- Datum: the front face of the forceps' clamp, which grips an 8 mm round behind it. Its key needs four flats, 7 mm across, over the first 2.2 mm.
- Job: carry a small output shaft in line with a gearhead, and hold both in the clamp.
- Two ball bearings, 6 mm outside and 2.3 mm wide, start 0.8 and 4.8 mm behind the datum. Their outer rings may have no play. The front one carries up to 55 N.
- The shaft is 2 mm, up to 1.4 mm ahead of the datum. It has a 3 mm collar from 0.45 to 0.8 mm behind.
- A loose tube behind the bearings reaches to 10.55 mm. There the gearhead's pilot lands on it, 5.98 mm across and 1.2 mm long, on an 8 mm body.
- Lengths scatter, yet the pilot must always land on the tube.
- 30 a year. Magnets carry the instrument, so grams count.

Shaft and gearhead stay in line only if everything sits in one bore. It is 6.02 mm across, open at the back and turned in one clamping with the outside. The 0.02 mm over the rings is for epoxy, which takes out their play.

The floor is 0.8 mm thick. A 4.9 mm recess, 0.45 mm deep, clears the shaft's collar and the inner ring, so only the outer ring touches the floor. The shaft leaves through a 2.2 mm hole and a 3 mm boss, 1.4 mm long.

The rear end stops 11.55 mm behind the face, 0.2 mm short of the gearhead's body. So the pilot lands on the tube first, and epoxy fills the gap. A 0.16 mm chamfer leads the rings in.

Aluminium 6061-T6 keeps it to about 0.7 g. The wall is 0.99 mm, and 0.49 mm where the four flats are milled.

The model, in build123d:

```python
"""Bearing housing. One bore lines up both bearings and the gearhead, whose pilot shuts the outer rings against the floor.

Epoxy bonds both outer rings and the pilot, and fills the gap at the gearhead's face; it cures under a weight, with the pilot on the distance tube.
The motor turns the shaft slowly until it gels, so that the ball bearings and the gearhead's bush find one line."""

from build123d import *

LEAD_IN = 0.08
BOND_GAP = 0.02  # on the diameter, round the bearings' outer rings, for epoxy
MOTOR_D = 8
FLATS_AF = 7
FLATS_L = 2.2
BOSS_D, BOSS_L = 3, 1.4
BEARING_D = 6
BEARING_W = 2.3
BEARING_SEAT_D = BEARING_D + BOND_GAP  # H7; the outer rings are bonded, since play would lean the shaft on the gearhead's bush
OUTER_RING_BORE = 4.9
GAP, NOSE_WALL, BOSS_BORE, NOSE_RECESS_L = 0.05, 0.8, 2.2, 0.45
SPACER_L = 1.7
BEARINGS_END = -NOSE_WALL - 2 * BEARING_W - SPACER_L
FACE_ROOM = 0.2
COUPLING_L = 3.35
TUBE_L = COUPLING_L + 2 * GAP
SPIGOT_L = 1.2
GEARHEAD_FACE = BEARINGS_END - TUBE_L - SPIGOT_L
NOSE_END = GEARHEAD_FACE + FACE_ROOM


def round_edges(part, diameter, *heights):
    return [edge for edge in part.edges().filter_by(GeomType.CIRCLE)
            if abs(2 * edge.radius - diameter) < 1e-4 and any(abs(edge.arc_center.Z - z) < 1e-4 for z in heights)]


with BuildPart() as housing:
    with BuildSketch(Plane.XZ):
        Polygon((BOSS_BORE / 2, BOSS_L), (BOSS_D / 2, BOSS_L), (BOSS_D / 2, 0), (MOTOR_D / 2, 0), (MOTOR_D / 2, NOSE_END),
                (BEARING_SEAT_D / 2, NOSE_END), (BEARING_SEAT_D / 2, -NOSE_WALL), (OUTER_RING_BORE / 2, -NOSE_WALL),
                (OUTER_RING_BORE / 2, NOSE_RECESS_L - NOSE_WALL), (BOSS_BORE / 2, NOSE_RECESS_L - NOSE_WALL), align=None)
    revolve(axis=Axis.Z)
    chamfer(round_edges(housing, BEARING_SEAT_D, NOSE_END), 2 * LEAD_IN)
    with BuildSketch():
        Circle(MOTOR_D)
        Rectangle(FLATS_AF, FLATS_AF, mode=Mode.SUBTRACT)
    extrude(amount=-FLATS_L, mode=Mode.SUBTRACT)

result = housing.part
```
